We need a thin cover for each side of a flat, wire-wound heating card, cemented over the turns. Origin at the card's centre, x along it.

- Turns: 132 mm along x, reaching y = ±19.6, live at 800 V.
- Terminals: on the upper side, from x = ±67.7 outward, between y = −9 and 15. Insulated leads of 4 mm run on from them toward the ends.
- Under the card, the terminals' rivet heads are 0.3 mm thick. They must fit within the cover's thickness plus 0.1 mm of cement.
- Earthed case sides at y = ±31.8; steel spacers with inner faces at x = ±81 in two opposite corners.

Creepage from turns to case is 11.4 mm, with up to 0.3 mm of sideways play. The lower cover passes 120 W downward, and both may reach 275 °C. Quantity: 6,000 a year, the same piece for both sides.

Mica sheet takes the heat and can be cut on a steel-rule die. The thickness follows from the rivet heads: 0.3 mm of mica and 0.1 mm of cement give them 0.4 mm for their 0.3 mm. Anything more only makes the winding hotter, since each 0.3 mm adds about 24 K at 120 W.

The sheet is 63 mm wide, so it reaches 11.9 mm beyond the turns on each side. Its length of 161.4 mm leaves 0.3 mm to each spacer.

A notch 46.4 mm wide runs in from each end to x = ±67. It covers the last turn by 1 mm and leaves the terminals free above and their rivet heads free below. The strips beside the notches are 8.3 mm wide, ample for the die. With both ends and both sides alike, one piece serves above and below.

The part in CadQuery (millimetres):

```python
"""Face sheet. Covers the turns; its notches give room to the terminals above and the eyelets' heads below."""

import cadquery as cq

LENGTH = 195
WIDTH = 68
SHEET = 1
BEND_R = 1
FOLD = BEND_R + SHEET
SHELL_GAP = 0.2
COVER_W = WIDTH - 2 * (SHEET + SHELL_GAP)
EAR_Y = 27.5
EAR_X = LENGTH / 2 - SHEET - SHELL_GAP
SPACER_L = 13
SPACER_W = 8
SPACER_PLAY = 0.3
SPACER_X = EAR_X - FOLD - SPACER_PLAY - SPACER_L / 2
FACE_T = 0.3
MICA_PLAY = 0.3
MICA_R = 0.5
MICA_W = COVER_W - 2 * (SHEET + MICA_PLAY)
FACE_L = 2 * (SPACER_X - MICA_PLAY) - SPACER_L  # between the spacers
TONGUE_W = 2 * (EAR_Y - MICA_PLAY) - SPACER_W
WOUND_L = 132
TAG_GAP = 2  # from the end turns to the terminals
WAIST_L = WOUND_L + TAG_GAP

sheet = (
    cq.Workplane("XY")
    .rect(FACE_L, MICA_W)
    .extrude(FACE_T)
    .pushPoints([(-FACE_L / 2, 0), (FACE_L / 2, 0)])
    .rect(FACE_L - WAIST_L, TONGUE_W)
    .cutThruAll()
    .edges("|Z")
    .fillet(MICA_R)
)

result = sheet
```
